This is the fixed part of a small optical encoder on a motor shaft. Depths count from its front face. Two bearings, 21 outside and 5 wide, lie side by side from 0 to 10, already mounted on a hub; the hub's 17 mm flange goes in ahead of them. A glass disc of 33 is then glued to the hub from the rear, with its front face at 13. A 3 mm LED with a 3.8 flange shines rearwards through it, 14.5 below the axis. The circuit board, 46 across, lies at 16 on three M2 screws, 20.2 from the axis at 30°, 150° and 245°. On the front, four M2 screws at (±14.5, ±7) hold a thin spring strip that must flex both ways; its legs pass 23.7 from the axis. It may reach 111 °C. Yearly need: 10,000.

Everything is round about one axis, so I turn it from 6061 bar and drill and tap it from both ends. The outside is 45, which leaves 1.2 to the spring's legs, and the length of 16 puts the board in its place.

The bearing seat is 21.02, so the outer rings slide in without force on the balls and are bonded. They stop on a lip with an 18 opening, which the 17 flange passes with 0.5 a side. Behind the lip a 35.5 recess leaves the disc 1.25 all round and 1.5 in front. The wall round the recess is 4.75 thick, enough for the board's M2 threads.

Outside a 37 mm land, the front face stands back by 0.5. The spring is clamped on the land and can still bend towards the body. The LED sits in a stepped hole, 4 wide for 5 mm and then 3.1, which sets its depth.

The model, in build123d:

```python
"""Encoder body."""

import math
from build123d import *

TAP_DRILL = {2: 1.6, 3: 2.5, 4: 3.3, 5: 4.2}
ENCODER_D = 45
ENCODER_L = 16
ENCODER_BORE, ENCODER_WIDTH, ENCODER_LIP, DISC_ROOM, DISC_FLOOR = 21, 5, 18, 35.5, 11.5  # two bearings 6801
ENCODER_SEAT = ENCODER_BORE + 0.02  # H7; the thin outer rings are bonded in
TRACK_R = 14.5
BOARD_SCREW_R = 20.2
BOARD_SCREW_ANGLES = (30, 150, 245)
LED_HOLE = 3.1
LED_SEAT = 5
LED_FLANGE = 4
TETHER_SCREWS = (29, 14)
TETHER_LAND, TETHER_RELIEF = 37, 0.5  # the body stands back outside the screws, so that the tether bends freely both ways
UP = (Align.CENTER, Align.CENTER, Align.MIN)


def polar(r, angle):
    return r * math.cos(math.radians(angle)), r * math.sin(math.radians(angle))


def both_sides(half):
    return [*half, *[(-p[0], *p[1:]) for p in reversed(half)]]


def half_section(points):
    """A sketch of (diameter, z) corners, to revolve about z."""
    with BuildSketch(Plane.XZ) as section:
        Polygon(*[(d / 2, z) for d, z in points], align=None)
    return section.sketch


def tapped(size, depth):
    """A blind tapped hole down from z = 0: the thread at its major diameter, then the rest of the drill."""
    thread, drill = depth
    minor = TAP_DRILL[size]
    with BuildPart() as hole:
        revolve(half_section([(0, 0), (0, -drill - 0.18 * minor), (minor, -drill), (minor, -thread), (size, -thread), (size, 0)]), Axis.Z)
    return hole.part


BOARD_SCREWS = [polar(BOARD_SCREW_R, a) for a in BOARD_SCREW_ANGLES]
TETHER_HOLES = both_sides([(TETHER_SCREWS[0] / 2, -TETHER_SCREWS[1] / 2), (TETHER_SCREWS[0] / 2, TETHER_SCREWS[1] / 2)])
BEARINGS_L = 2 * ENCODER_WIDTH
BODY_OUTLINE = [(ENCODER_SEAT, 0.3), (ENCODER_SEAT + 0.6, 0), (TETHER_LAND, 0), (TETHER_LAND, TETHER_RELIEF), (ENCODER_D - 0.6, TETHER_RELIEF), (ENCODER_D, TETHER_RELIEF + 0.3),
                (ENCODER_D, ENCODER_L - 0.3), (ENCODER_D - 0.6, ENCODER_L), (DISC_ROOM, ENCODER_L), (DISC_ROOM, DISC_FLOOR), (ENCODER_LIP, DISC_FLOOR), (ENCODER_LIP, BEARINGS_L), (ENCODER_SEAT, BEARINGS_L)]
SMALL_HOLE = (5.4, 6.8)  # M2: thread and drill

with BuildPart() as body:
    revolve(half_section(BODY_OUTLINE), Axis.Z)
    with Locations(*[Location((*p, ENCODER_L)) for p in BOARD_SCREWS], *[Location((*p, 0), (180, 0, 0)) for p in TETHER_HOLES]):
        add(tapped(2, SMALL_HOLE), mode=Mode.SUBTRACT)
    with Locations((0, -TRACK_R, 0)):  # the LED shines through the disc onto the sensor
        Cylinder(LED_HOLE / 2, DISC_FLOOR, align=UP, mode=Mode.SUBTRACT)
        Cylinder(LED_FLANGE / 2, LED_SEAT, align=UP, mode=Mode.SUBTRACT)

result = body.part
```
